Each unit needs three nuts to hold 1/16 inch purge tubes in their ports, so 1,500 a year. They see 150 °C and 1 bar, and technicians undo them with a 1/4 inch spanner.

Take the port's mouth, on the housing's surface, as zero. The thread is 10-32, 6.6 mm deep. A ferrule, 3.5 mm across with a 1.6 mm bore, has its back at 5.4 mm; the nut pushes on it and must still have travel to squeeze it onto the tube. The tube is 1.588 mm in diameter and passes through the nut. On one of the lines it starts to bend 7.9 mm outside the port, so the nut has to end before that.

The spanner size settles the stock: 1/4 inch hexagon bar in 303, turned, threaded and drilled in one go, with no flats to mill.

The nut is 12.6 mm long. With its tip on the ferrule at 5.4 mm, 7.2 mm stands outside, short of the tube's bend. The hexagon takes the last 3.6 mm. That leaves another 3.6 mm between hexagon and housing, so the nut can't bottom on the surface before the ferrule is tight, and a spanner gets in.

The bore is 1.7 mm. It passes the tube freely and leaves the flat tip a broad ring to push on. A relief, 3.8 mm across and 1.3 mm wide, lets the threading tool run out under the hexagon; the wall there is still 1.05 mm. The tip has a 0.5 mm chamfer to start the thread.

CAD program (CadQuery, mm):

```python
"""Purge nut. Origin: the tip, which bears on the ferrule."""

import math
import cadquery as cq

INCH = 25.4
LEAD = 0.3  # lead-in chamfers and broken edges
UNF_10_32 = (4.83, INCH / 32, 4.1, 5.1)
NUT_AF = INCH / 4
NUT_HEX_L = 3.6
NUT_L = 12.6
NUT_RELIEF_D, NUT_RELIEF_W = 3.8, 1.3
NUT_BORE = 1.7  # passes the 1.588 tube freely

thread, corners, under = UNF_10_32[0], NUT_AF / math.cos(math.radians(30)), NUT_L - NUT_HEX_L

# Half of the turned piece's section: (radius, z)
profile = [
    (NUT_BORE / 2, 0),
    (thread / 2 - 0.5, 0),
    (thread / 2, 0.5),
    (thread / 2, under - NUT_RELIEF_W),
    (NUT_RELIEF_D / 2, under - NUT_RELIEF_W),  # thread relief
    (NUT_RELIEF_D / 2, under),
    (NUT_AF / 2, under),
    (corners / 2, under + LEAD),
    (corners / 2, NUT_L - LEAD),
    (NUT_AF / 2, NUT_L),
    (NUT_BORE / 2 + 0.2, NUT_L),
    (NUT_BORE / 2, NUT_L - 0.2),
]

hexagon = cq.Workplane("XY").polygon(6, corners).extrude(NUT_L)

nut = (
    cq.Workplane("XZ")
    .polyline(profile)
    .close()
    .revolve(360, (0, 0, 0), (0, 1, 0))
    .intersect(hexagon)
)

result = nut
```
